- Fixes a suction pad's place along a crossbar, and lets the pad itself float up and down by 4 mm.
- The crossbar is 50 mm square tube.
- The pad hangs on the bar by a box, 112 mm wide inside and open at the top. The bar passes through windows in two of its walls, 52 mm wide and 54 mm high. The part sits between those walls and has to carry the box along.
- Datum: the bar's top face. The box's upper rim is 16 mm above it.
- A star knob and a clamp lever, both with M10 studs, press on the bar from above. They need 70 mm between centres to turn freely.
- Load along the bar: up to 1.23 kN.
- Set by hand, in the wet. The yearly need is 800.

What moves the pad is a piece too big for the box's windows and nearly as long as the box is wide. A 110 mm length of 60 × 60 × 4 tube in S355 does that: it is trapped between the walls with 2 mm of play, yet the box can float past it.

The 52 mm bore slides on the 50 mm bar. Welded tube has a bead along its seam inside, which can use up those 2 mm, so the bead must be trimmed flush. When the screws press on the bar's top, the sleeve rises and grips the underside, so friction works on two faces. At 0.15, holding 1.23 kN takes 1,230 / (2 × 0.15) = 4.1 kN, or about 2 kN a screw, which a hand can give.

A 4 mm wall is too thin for a good M10 thread. Two 12.5 mm holes in the top, 70 mm apart, centre weld nuts instead. The nuts end 14 mm above the bar, just below the box's rim. Sleeve and nuts are zinc plated together.

The part in build123d (millimetres):

```python
"""Clamp sleeve. The tube lies along x, centred on the origin, with the nuts' holes on top (+z); when it is clamped, the bar's top face is at z = 24."""

from math import radians, tan
from build123d import *

WELD_HOLE = {8: 10.5, 10: 12.5, 12: 15}
SLEEVE = 60
SLEEVE_WALL = 4
CLAMP_LENGTH = 110
CLAMP_SPREAD = 70
BASE = (Align.CENTER, Align.CENTER, Align.MIN)
DOWN = (0, 0, -1)


def rounded(width, height, radius, plane=Plane.XY):
    with BuildSketch(plane) as shape:
        RectangleRounded(width, height, radius)
    return shape.sketch


def rod(start, way, d, length, mode=Mode.ADD):
    with Locations(Plane(origin=start, z_dir=way)):
        Cylinder(d / 2, length, align=BASE, mode=mode)


def hole(at, along, d, depth, **finish):
    """One drilled hole. finish: pitch (tapped), thread (its depth, if blind), ream, sink (countersink), point (it ends in the drill's point)."""
    return dict(at=at, along=along, d=d, depth=depth, **finish)


def core_size(h):
    return round((h["d"] - h.get("pitch", 0)) * 20) / 20


def drill(holes):
    for h in holes:
        rod(h["at"], h["along"], h["d"], h.get("thread", h["depth"]), Mode.SUBTRACT)
        if "thread" in h:
            rod(h["at"], h["along"], core_size(h), h["depth"], Mode.SUBTRACT)
        if "thread" in h or h.get("point"):
            with Locations(Plane(origin=Vector(h["at"]) + Vector(h["along"]) * h["depth"], z_dir=h["along"])):
                Cone(core_size(h) / 2, 0, core_size(h) / 2 / tan(radians(59)), align=BASE, mode=Mode.SUBTRACT)
        if "sink" in h:
            with Locations(Plane(origin=h["at"], z_dir=h["along"])):
                Cone(h["sink"] / 2, 0, h["sink"] / 2, align=BASE, mode=Mode.SUBTRACT)


def stock(w, h, wall, start, end, first=(0, 0), last=(0, 0)):
    """A length of hollow section along x (EN 10219, corner radius two walls); each end has its (mitre, bevel)."""
    return dict(w=w, h=h, wall=wall, r=2 * wall, start=start, end=end, first=first, last=last)


def sawn(tube):
    spare = 2 * max(tube["w"], tube["h"])
    plane, length = Plane.YZ.offset(tube["start"] - spare), tube["end"] - tube["start"] + 2 * spare
    extrude(rounded(tube["w"], tube["h"], tube["r"], plane), length)
    extrude(rounded(tube["w"] - 2 * tube["wall"], tube["h"] - 2 * tube["wall"], tube["r"] - tube["wall"], plane), length, mode=Mode.SUBTRACT)
    for x, (mitre, bevel), keep in ((tube["start"], tube["first"], Keep.TOP), (tube["end"], tube["last"], Keep.BOTTOM)):
        split(bisect_by=Plane(origin=(x, 0, 0), z_dir=(1, -tan(radians(mitre)), -tan(radians(bevel)))), keep=keep)


def from_top(x, size, d, through=True, y=0):
    return hole((x, y, size / 2), DOWN, d, size if through else size / 4)


CLAMP_SLEEVE = stock(SLEEVE, SLEEVE, SLEEVE_WALL, -CLAMP_LENGTH / 2, CLAMP_LENGTH / 2)
CLAMP_HOLES = [from_top(side * CLAMP_SPREAD / 2, SLEEVE, WELD_HOLE[10], False) for side in (-1, 1)]
tube = CLAMP_SLEEVE
holes = CLAMP_HOLES

with BuildPart() as piece:
    sawn(tube)
    drill(holes)

result = piece.part
```
